We need the floor of a wire feeder's case, 400 a year, for dusty workshops. In millimetres, x runs right from the case's middle, y back from its front, z up from the shelf.

The underside is at z = 20. Front and rear walls have inner faces at y = 1.5 and 558.5; their side returns end at y = 22 and 538. The rear wall's left return is the door's jamb: it stands at x = -102 and starts at z = 62, so the sill can run under it to the rear wall. A dividing wall stands on the floor from x = 22 to 44. On the left is a door, 18 deep from x = -120, with its lower edge at z = 62; a latch post has its outer face at x = -102. The right cover lies on x = 120, with M4 screws at z = 32, y = 60, 285 and 510.

M5 feet sit at x = ±90, y = 45 and 515, under 39 kg. The feed unit's M5 screws, in insulating bushes 7 across, are at x = -28 and -46, y = 53 and 143. Its wire, at z = 122, pushes back with 100 N.

This piece ties the walls together, carries feet and feed unit, and forms the door's sill. Laser-cut, folded 1.5 mm DC01 needs no tool at 400 a year and welds easily; it is powder-coated with the chassis.

The right edge turns up 22 mm, which leaves 10 mm above the centres of the cover's screws. The left edge has no fixed cover to brace it, so it rises 40 mm and turns in by 18. That puts the sill 2 mm under the door, with its inner edge against the post. The flanges start 0.3 mm behind the front wall's returns, so these corners stay open and the bends plain.

The wire's push gives 100 N × 100 mm = 10 N·m, or 111 N over screw rows 90 mm apart. Their holes are 7.5 mm, 0.25 a side round the bushes, so no screw touches the floor.

A 1.5 mm sheet holds only about two turns of M4 or M5. Feet and cover therefore get 6.4 and 5.4 mm holes for clinch nuts.

CAD program (build123d, mm):

```python
"""Floor."""

from math import cos, radians, sin, tan
from build123d import *

CUT = Mode.SUBTRACT
UP = (0, 0, 1)
LEFT = (-1, 0, 0)
RIGHT = (1, 0, 0)
CLINCH = {3: (4.2, 6.3, 1.5), 4: (5.4, 7.9, 2.0), 5: (6.4, 8.7, 2.0)}  # hole, body across, body high
SLOT_PLAY = 0.3  # gap between flanges at a corner
CASE_W = 240
CASE_L = 560
FOOT_H = 20
T = 1.5
RETURN = 22  # flanges of the chassis
HALF = CASE_W / 2
FLOOR_Z = FOOT_H + T
SILL_Z = 60
DOOR_DEEP = 18
COVER_SCREWS = [(12, 150), *[(y, 32) for y in (60, 285, 510)], (549, 210), *[(y, 377) for y in (175, 350, 525)]]
FEET = [(x, y) for x in (-90, 90) for y in (45, 515)]
WIRE_X = -52
FEED_Y = 98
BRACKET_BUSH = (5.2, 7, 3, 12, 1.5)
BUSH_HOLE = BRACKET_BUSH[1] + 0.5
BRACKET_SCREWS = [(u, z) for u in (-45, 45) for z in (-24, -6)]


def peg(point, along, d, length, mode=Mode.ADD):
    with BuildSketch(Plane(point, z_dir=along)) as circle:
        Circle(d / 2)
    extrude(circle.sketch, length, dir=along, mode=mode)


def drill(point, along, d, depth):
    peg(point, along, d, depth, CUT)


def block(xs, ys, zs, mode=Mode.ADD, plane=Plane.XY, corner=0):
    slab([(xs[0], ys[0]), (xs[1], ys[0]), (xs[1], ys[1]), (xs[0], ys[1])], *zs, mode, plane, corner)


def outline(points, plane=Plane.XY, corner=0):
    """The sketch of a polygon. Its corners are rounded alike, or by a point's third number."""
    with BuildSketch(plane) as sketch:
        Polygon(*[p[:2] for p in points], align=None)
        for x, y, radius in [(*p, corner)[:3] for p in points]:
            if radius:
                fillet(sketch.vertices().sort_by_distance((x, y, 0))[0], radius)
    return sketch.sketch


def slab(points, z0, z1, mode=Mode.ADD, plane=Plane.XY, corner=0):
    """An outline on the plane, extruded from z0 to z1."""
    extrude(outline(points, plane.offset(z0), corner), z1 - z0, dir=plane.z_dir, mode=mode)


def flange(a, b, out, up, leg, t=T, angle=90, mitre=(0, 0)):
    """A bend of inner radius t and its straight leg. a to b: where it starts on the outer face; out: onward in the sheet; up: to the inside."""
    a, b, out, up = map(Vector, (a, b, out, up))
    along, turn = (b - a).normalized(), radians(angle)
    arc = lambda r, f: a + up * 2 * t + (out * sin(f * turn) - up * cos(f * turn)) * r
    bend = Wire([Edge.make_three_point_arc(*(arc(2 * t, f) for f in (0, 0.5, 1))), Edge.make_line(arc(2 * t, 1), arc(t, 1)),
                 Edge.make_three_point_arc(*(arc(t, f) for f in (1, 0.5, 0))), Edge.make_line(arc(t, 0), a)])
    p, way = arc(2 * t, 1), (out * cos(turn) + up * sin(turn)) * leg
    q = p + b - a
    face = Face(Wire.make_polygon([p, q, q + way - along * leg * tan(radians(mitre[1])), p + way + along * leg * tan(radians(mitre[0]))]))
    add([Solid.extrude(Face(bend), b - a), Solid.extrude(face, arc(t, 1) - p)])


def feed_floor(u, z):
    """Where a screw of the feed bracket passes the floor."""
    return WIRE_X - z, FEED_Y - u


def cover_nut_holes(screws):
    for y, z in screws:
        drill((HALF, y, z), LEFT, CLINCH[4][0], T)


flat = HALF - 2 * T
with BuildPart() as floor:
    block((-flat, flat), (T, CASE_L - T), (FOOT_H, FLOOR_Z))
    flange((flat, RETURN + SLOT_PLAY, FOOT_H), (flat, CASE_L - RETURN - SLOT_PLAY, FOOT_H), RIGHT, UP, RETURN - 2 * T)
    flange((-flat, RETURN + SLOT_PLAY, FOOT_H), (-flat, CASE_L - T, FOOT_H), LEFT, UP, SILL_Z - FOOT_H - 4 * T)  # sill
    flange((-HALF, RETURN + SLOT_PLAY, SILL_Z - 2 * T), (-HALF, CASE_L - T, SILL_Z - 2 * T), UP, RIGHT, DOOR_DEEP - 2 * T)
    for spots, d in ((FEET, CLINCH[5][0]), ([feed_floor(*p) for p in BRACKET_SCREWS], BUSH_HOLE)):
        for x, y in spots:
            drill((x, y, FOOT_H), UP, d, T)
    cover_nut_holes(COVER_SCREWS[1:4])

result = floor.part
```
